- First gear of a micro servo's train: it takes the motor's torque to a brass wheel.
- Datum: the deck under the gears, on the motor's axis. Here the deck has a 3.48 mm hole, which the pinion passes from below, already on the motor. The motor's boss ends in it, 0.1 mm below the datum.
- Motor shaft: 1.0 mm plain round, ends 1.5 mm above the deck. It offers no flat or thread.
- Wheel: 26 teeth, module 0.3, 20°, profile shift -0.6, tip 8.1 mm, axis 4.95 mm away. Its teeth are thinned by 0.03 mm, which is all the backlash of the mesh. Its face lies 0.2 to 0.9 mm above the deck and can rise 0.15 mm.
- Another wheel passes overhead at 2.35 mm.
- 1.85 mN m at a stall; about 21,600 rpm, both ways, greased.
- 100,000 a year.

The centre distance and the wheel leave 9.9 / 0.3 - 26 = 7 teeth. So few would be undercut, so the profile is shifted by +0.6, which also thickens the roots. The tip is 2.95 mm.

The shaft is plain, so the pinion is pressed on: its bore is 0.99 mm on the 1.0 mm shaft. Between bore and tooth root the rim is only 0.36 mm thick and stays stretched for life. That calls for a tough steel, 42CrMo4, bought tempered so that nothing needs hardening after cutting. The bore gets a 0.15 mm lead-in.

It is turned from bar, reamed, and hobbed straight through over its full 1.5 mm. That length uses all the shaft for grip and covers the wheel's face at both ends of its float.

The part in CadQuery (millimetres):

```python
"""Motor pinion."""

import math
import cadquery as cq

MODULE = 0.3
PRESSURE_ANGLE, ROOT_R = 20, 0.1


class Gear:
    def __init__(self, teeth, shift, tip_d, backlash):
        self.teeth, self.shift, self.tip_d, self.backlash = teeth, shift, tip_d, backlash


MOTOR_PINION = Gear(7, 0.6, 2.95, 0)
PRESS = 0.01
BORE_LEAD_IN = 0.15
MOTOR_PINION_L = 1.5
MOTOR_SHAFT_D = 1.0


def flank(gear, r, side, tooth=0):
    """The point at radius r on one side (-1, 1) of an involute tooth; tooth 0 lies on +x."""
    alpha = math.radians(PRESSURE_ANGLE)
    phi = math.acos(min(1, MODULE * gear.teeth / 2 * math.cos(alpha) / r))
    half_tooth = (math.pi / 2 + 2 * gear.shift * math.tan(alpha) - gear.backlash / MODULE) / gear.teeth
    angle = side * (half_tooth + math.tan(alpha) - alpha - math.tan(phi) + phi) + tooth * math.tau / gear.teeth
    return r * math.cos(angle), r * math.sin(angle)


def pinion(gear, length, bore):
    pitch_r, tip_r = MODULE * gear.teeth / 2, gear.tip_d / 2
    base_r, root_r = pitch_r * math.cos(math.radians(PRESSURE_ANGLE)), pitch_r - MODULE * (1.25 - gear.shift)
    radii = [base_r + (tip_r - base_r) * (k / 4) ** 1.5 for k in range(5)]

    # A gear's outline
    outline = cq.Workplane("XY").moveTo(*flank(gear, root_r, 1, -1))
    for k in range(gear.teeth):
        angle = k * math.tau / gear.teeth
        outline = (
            outline.lineTo(*flank(gear, root_r, -1, k))
            .lineTo(*flank(gear, base_r, -1, k))
            .spline([flank(gear, r, -1, k) for r in radii[1:]], includeCurrent=True)
            .threePointArc((tip_r * math.cos(angle), tip_r * math.sin(angle)), flank(gear, tip_r, 1, k))
            .spline([flank(gear, r, 1, k) for r in radii[-2::-1]], includeCurrent=True)
            .lineTo(*flank(gear, root_r, 1, k))
        )

    return (
        outline.close()
        .extrude(length)
        .faces(">Z").workplane(origin=(0, 0, 0)).hole(bore)
        .faces("<Z").edges(cq.selectors.RadiusNthSelector(0)).chamfer(BORE_LEAD_IN)
        .edges("|Z")
        .filter(lambda e: abs(math.hypot(e.Center().x, e.Center().y) - root_r) < 1e-3)
        .fillet(ROOT_R)
    )


PINION_0 = MOTOR_PINION, MOTOR_PINION_L, MOTOR_SHAFT_D - PRESS

result = pinion(*PINION_0)
```
